- One upright of a square frame that holds eight hanging air-outlet blades; one stands left, one right.
- Datum: mid-height of the frame, outer wall face, positive inward.
- The air opening is 1,750 mm square; the hole in the wall is 1,830 mm square.
- Blade pivots: 110 mm behind the face, at heights 860, 645, 430, 215, 0, -215, -430 and -645. Each turns in a flanged bush 14 mm outside; its 10 mm pin reaches 20 mm into the upright.
- A blade weighs about 3.7 kg, half on each pin, and swings 70°.
- The side wall is screwed to the upright with 6.3 mm thread-forming screws, 24 mm behind the face, at -530 and 255.
- Cross members at top and bottom butt against its inner face.
- A sponge seal to the radiator bears on the back, at 150 mm.
- Hot air, rain; 120 a year.

Between opening and wall there are 40 mm, and from face to seal 150, so the upright is a 150 × 40 × 3 box section, 1,830 mm long. A stock extrusion of 6063-T6 is sawn to length and drilled; folding a closed box would add a long weld.

The hollow also gives the pins their room. They reach 20 mm in, and the far wall begins 37 mm from the inner face.

Every hole goes through both walls. The blades are on the right of one upright and on the left of the other, so with through holes a single part serves both sides. The eight bush holes are 14 mm. Each carries only about 18 N, so 3 mm of wall is ample for the bush. The two screw holes are 5 mm pilots, in which the screws form their own thread. The screws are 19 mm long and end in the hollow, so the two pilots in the wall toward the opening stay empty and would let rain in. Both are closed with polyurethane sealant before the frame is fitted, pressed in until it spreads behind the wall. Pilots in the outer wall alone would need no sealant, but would make a left and a right part.

CAD program (CadQuery, mm):

```python
"""Damper side, about the middle of its section: the outer wall face is y = -75, and +y points inward."""

import cadquery as cq

TIMBER = (180, 3330, 100)
BASE_H = 460
WALL_H = 2745
FLOOR = TIMBER[2] + BASE_H
SCREW_PILOT = 5  # through both walls; the two toward the opening are closed with sealant
EDGE = 24  # the side wall's screws, behind the outer wall face
SEAM_Z = (200, 980, WALL_H - 980, WALL_H - 200)
BED = (150, 20)
ISOLATOR_H = 150
SKID = (100, 300, 10)
SKID_TOP = -450
CRANK_Z = FLOOR + BED[1] + ISOLATOR_H + SKID[1] - SKID_TOP
FAN_Z = 590
RADIATOR_SIZE = 1750
DAMPER_BOX = (150, 40, 3)
DAMPER_PITCH = 215
DAMPER_AXIS_Y = 110
BUSH_D = 14
DAMPER_W = RADIATOR_SIZE + 2 * DAMPER_BOX[1]
DAMPER_Z = CRANK_Z + FAN_Z - FLOOR
BLADE_Z = [RADIATOR_SIZE / 2 - 15 - DAMPER_PITCH * k for k in range(8)]

depth, w, wall = DAMPER_BOX

side = (
    cq.Workplane("XY")
    .rect(w, depth)
    .rect(w - 2 * wall, depth - 2 * wall)
    .extrude(DAMPER_W / 2, both=True)
)

bushes = (
    cq.Workplane("YZ")
    .pushPoints([(DAMPER_AXIS_Y - depth / 2, z) for z in BLADE_Z])
    .circle(BUSH_D / 2)
    .extrude(w, both=True)
)

screws = (
    cq.Workplane("YZ")
    .pushPoints([(EDGE - depth / 2, z - DAMPER_Z) for z in SEAM_Z[1:3]])
    .circle(SCREW_PILOT / 2)
    .extrude(w, both=True)
)

result = side.cut(bushes).cut(screws)
```
